A satellite antenna stands on a drone's arm tube. An upper bracket carries it; this part closes the clamp from below.

- Tube: 30 mm outside, carbon fibre, not to be crushed or drilled further.
- Upper bracket: 36 mm along the tube and 50 mm across, with its flat underside 0.5 mm above the tube's axis. It takes four 2.9 x 13 mm tapping screws from below, on a pattern 22 mm along by 41 mm across.
- Load: the antenna weighs 31 g, centred 72 mm above the axis. Allow 10 g on landing, so about 3 N and 0.22 N m.
- Propeller blades sweep 48 mm below the axis and flex upward, so stay within 30 mm of it.
- Sun, rain and cleaner.

We fit 300 a year.

The load is only 0.22 N m, so grip on the tube and low weight matter more than strength. PA12, sintered from powder, suits 300 a year: it needs no tool and no supports under the curved shell, and is tough enough for tapping-screw clamps.

A half shell with a 4 mm wall holds the tube over the full 36 mm, which spreads the clamping on the carbon. It reaches 19 mm below the axis, well clear of the blades. Flat ears, 50 mm across and 4.5 mm thick, take the screws.

The cap stops 0.5 mm below the axis. With the bracket's own 0.5 mm that leaves a 1 mm gap, so the screws pull on the tube and not ear on ear. The screw holes are 3.4 mm. Round seats of 6.4 mm let the heads lie flat where the shell would be in their way.

The part in FreeCAD (millimetres):

```python
"""Saddle cap."""

import FreeCAD as App
import Part
from FreeCAD import Vector

CLEAR_M3 = 3.4
TUBE_D = 30
SADDLE_L = 36
SADDLE_W = 50
SADDLE_WALL = 4
SADDLE_SPLIT = 0.5
SADDLE_SCREWS = [(x, y) for x in (-11, 11) for y in (-20.5, 20.5)]
SADDLE_CAP_EAR = 5


def rounded(length, width, height, radius, z=0):
    box = Part.makeBox(length, width, height, Vector(-length / 2, -width / 2, z))
    upright = [e for e in box.Edges if e.BoundBox.ZLength > height / 2]
    return box.makeFillet(radius, upright)


def make_saddle_cap():
    cap = Part.makeCylinder(
        TUBE_D / 2 + SADDLE_WALL, SADDLE_L, Vector(-SADDLE_L / 2, 0, 0), Vector(1, 0, 0)
    )
    cap = cap.fuse(rounded(SADDLE_L, SADDLE_W, SADDLE_CAP_EAR, 5, -SADDLE_CAP_EAR))
    cap = cap.cut(
        Part.makeBox(
            2 * SADDLE_L, 2 * SADDLE_W, TUBE_D, Vector(-SADDLE_L, -SADDLE_W, -SADDLE_SPLIT)
        )
    )
    cap = cap.cut(
        Part.makeCylinder(TUBE_D / 2, SADDLE_W, Vector(-SADDLE_W / 2, 0, 0), Vector(1, 0, 0))
    )
    for x, y in SADDLE_SCREWS:
        cap = cap.cut(Part.makeCylinder(CLEAR_M3 / 2, TUBE_D, Vector(x, y, -TUBE_D)))
        cap = cap.cut(Part.makeCylinder(3.2, TUBE_D, Vector(x, y, -SADDLE_CAP_EAR - TUBE_D)))
    return cap.removeSplitter()


result = make_saddle_cap()
Part.show(result)
```
